A strut props up each armrest of a folding garden chair, and this part joins the two. Datum: the strut's pivot axis, which lies 25 mm below the armrest's flat underside.

The strut is 18 mm thick with a 2 mm washer on each side, and its rounded end reaches 21 mm past the pivot. It must swing freely as the chair folds. Open, it leans 22 degrees from square to the armrest, its top toward the rear.

The pivot is an 8 mm sleeve nut, 25 mm long, tightened by an M6 bolt. The armrest has four pilots for 3.5 mm screws in a 42 × 12.5 mm rectangle, centred 7.3 mm behind the pivot and on the strut's middle plane. The armrest's outer edge is 15.7 mm from that plane.

The strut pushes up with 550 N. Rain is normal. Quantity: 40,000 a year.

A fork loads the strut evenly from both sides. I bend it from one 2.5 mm sheet of S235, made in a progressive die and zinc plated for the rain.

Inside, the ears are 22.5 mm apart: strut, two washers and 0.5 mm of play. One ear has an 8.2 mm hole that lets the sleeve through; the other has 6.2 mm, so the bolt clamps the sleeve against it and the strut stays free. Below the base plate there is 22.5 mm to the pivot, which clears the strut's end by 1.5 mm.

The ears slant 20 degrees, nearly in line with the open strut. Each bend takes 275 N at 3.75 mm: about 55 MPa over its 18 mm width. Slots 3 mm wide beside the bends keep the base flat, but their roots are stress peaks to check on samples.

The base is 64 × 30 mm, with countersunk holes so the screw heads stay out of the strut's way.

CAD program (CadQuery, mm):

```python
"""Bracket. A fork, ears up: upside down from its place in the chair, whose front is toward -X.

The origin is in the middle of the face that lies on the armrest; the pivot axis is at x = -7.3, z = 25.
"""

from math import cos, radians, sin, tan
import cadquery as cq

SLEEVE_L = 25
SCREW_HEAD = 7
SLEEVE_HOLE = 8.2
SHEET = 2.5
BEND_R = 2.5
BASE_L = 64
BASE_W, BASE_R = 30, 9
EAR_W, EAR_H, EAR_SLANT = 17, 25, 20
RELIEF_W, BASE_HOLE, EAR_HOLE = 3, 4, 6.2
BASE_HOLES = [(x, y) for x in (-21, 21) for y in (-6.25, 6.25)]
FORK_IN = (SLEEVE_L - SHEET) / 2  # the sleeve passes through one ear and is bolted against the other, so the strut stays free
FORK_OUT = FORK_IN + SHEET
BEND_Y, BEND_Z = FORK_IN - BEND_R, SHEET + BEND_R  # axis of the bends
EAR_ROOT = EAR_W / cos(radians(EAR_SLANT))
EAR_LEAD = (EAR_H - BEND_Z) * tan(radians(EAR_SLANT))
RELIEF_X = (EAR_ROOT + RELIEF_W) / 2

base = (
    cq.Workplane("XY")
    .box(BASE_L, BASE_W, SHEET, centered=(True, True, False))
    .edges("|Z")
    .fillet(BASE_R)
    .copyWorkplane(cq.Workplane("XY"))
    .rarray(1, 2 * BEND_Y + BASE_W, 1, 2)
    .rect(EAR_ROOT, BASE_W)
    .cutBlind(SHEET)
    .copyWorkplane(cq.Workplane("XY"))
    .rarray(2 * RELIEF_X, 2 * BEND_Y + BASE_W, 2, 2)
    .slot2D(BASE_W + RELIEF_W, RELIEF_W, 90)
    .cutBlind(SHEET)
)

# the bend
mid_out = (BEND_R + SHEET) * cos(radians(45))
mid_in = BEND_R * cos(radians(45))
bend = (
    cq.Workplane("YZ")
    .moveTo(BEND_Y, 0)
    .threePointArc((BEND_Y + mid_out, BEND_Z - mid_out), (FORK_OUT, BEND_Z))
    .lineTo(FORK_IN, BEND_Z)
    .threePointArc((BEND_Y + mid_in, BEND_Z - mid_in), (BEND_Y, SHEET))
    .close()
    .extrude(EAR_ROOT / 2, both=True)
)

# the ear
dx = EAR_W / 2 * cos(radians(EAR_SLANT))
dz = EAR_W / 2 * sin(radians(EAR_SLANT))
ear = (
    cq.Workplane("XZ", origin=(0, FORK_IN, 0))
    .moveTo(-EAR_ROOT / 2, BEND_Z)
    .lineTo(EAR_ROOT / 2, BEND_Z)
    .lineTo(-EAR_LEAD + dx, EAR_H + dz)
    .threePointArc((-EAR_LEAD - dz, EAR_H + dx), (-EAR_LEAD - dx, EAR_H - dz))
    .close()
    .moveTo(-EAR_LEAD, EAR_H)
    .circle(EAR_HOLE / 2)
    .extrude(-SHEET)
    .union(bend)
)

# one ear is opened out for the sleeve
sleeve = (
    cq.Workplane("XZ")
    .moveTo(-EAR_LEAD, EAR_H)
    .circle(SLEEVE_HOLE / 2)
    .extrude(FORK_OUT)
)

result = (
    base.union(ear)
    .union(ear.mirror("XZ"))
    .cut(sleeve)
    .copyWorkplane(cq.Workplane("XY", origin=(0, 0, SHEET)))
    .pushPoints(BASE_HOLES)
    .cskHole(BASE_HOLE, SCREW_HEAD, 90)
)
```
